Each track of the platform is driven by a flat sprocket, and a hub has to join that to the reducer's shaft.

Measure from the shaft's collar face, outward. The shaft is 40 mm in diameter and 75 long, with a 12 × 8 × 63 key standing 3 mm proud and an M16 thread in its end. A 56 mm end washer, 6 thick, goes under that bolt. The sprocket is 20 mm thick with its middle plane at 58. It has a 70.3 mm bore and six 11 mm holes on a 100 mm circle. The heads of the reducer's flange screws rise to 7 mm, outside a radius of 73 mm.

Torque is 355 N·m rated and 700 peak, both ways, and the track can pull across the shaft with about 10 kN. Sprockets wear and must come off without disturbing the reducer. Wet soil; 120 a year.

The sprocket needs a face at 48 mm, so a 124 mm flange stands on the hub from 33 to 48. A 70 mm spigot runs on through the sprocket and centres it. Six M10 threads go right through the 15 mm flange. At peak each screw's share is 700 / 0.05 / 6 = 2.3 kN, and a worn sprocket comes off from outside while the hub stays put.

The hub is 76 mm long, 1 mm more than the shaft, so the end washer pulls on the hub and not on the shaft's end.

The key is the tight spot. Its straight 51 mm, 3 mm high, sees 116 MPa at the rated torque and 229 at peak, which calls for C45. Over the keyway 11.7 mm of wall remains.

It is turned from bar, broached for the key, tapped and painted.

CAD program (CadQuery, mm):

```python
"""Sprocket hub."""

import cadquery as cq

TRACK_Y = 735
SPROCKET_T = 20
HUB_D, HUB_L, HUB_FLANGE_D, HUB_FLANGE_T, HUB_PCD, HUB_SCREWS = 70, 76, 124, 15, 100, 6
SHAFT_D = 40
SHAFT_COLLAR_L = 17
KEY = (12, 8, 63)
KEYWAY_TOP = 23.3
DRIVE_Y = 660
HUB_Y = DRIVE_Y + SHAFT_COLLAR_L
HUB_SEAT = TRACK_Y - SPROCKET_T / 2 - HUB_Y

bore, r, flange, back = SHAFT_D / 2, HUB_D / 2, HUB_FLANGE_D / 2, HUB_SEAT - HUB_FLANGE_T

hub = (
    cq.Workplane("XZ")
    .polyline([(bore + 1, 0), (r - 1, 0), (r, 1), (r, back), (flange, back), (flange, HUB_SEAT), (r, HUB_SEAT), (r, HUB_L - 1), (r - 1, HUB_L), (bore + 1, HUB_L), (bore, HUB_L - 1), (bore, 1)])
    .close()
    .revolve(360, (0, 0, 0), (0, 1, 0))
)
keyway = cq.Workplane("XY").box(KEYWAY_TOP, KEY[0], HUB_L, centered=(False, True, False))
screw_holes = (
    cq.Workplane("XY", origin=(0, 0, back))
    .polarArray(HUB_PCD / 2, 30, 360, HUB_SCREWS)
    .circle(10 / 2)
    .extrude(HUB_FLANGE_T)
)

result = hub.cut(keyway).cut(screw_holes)
```
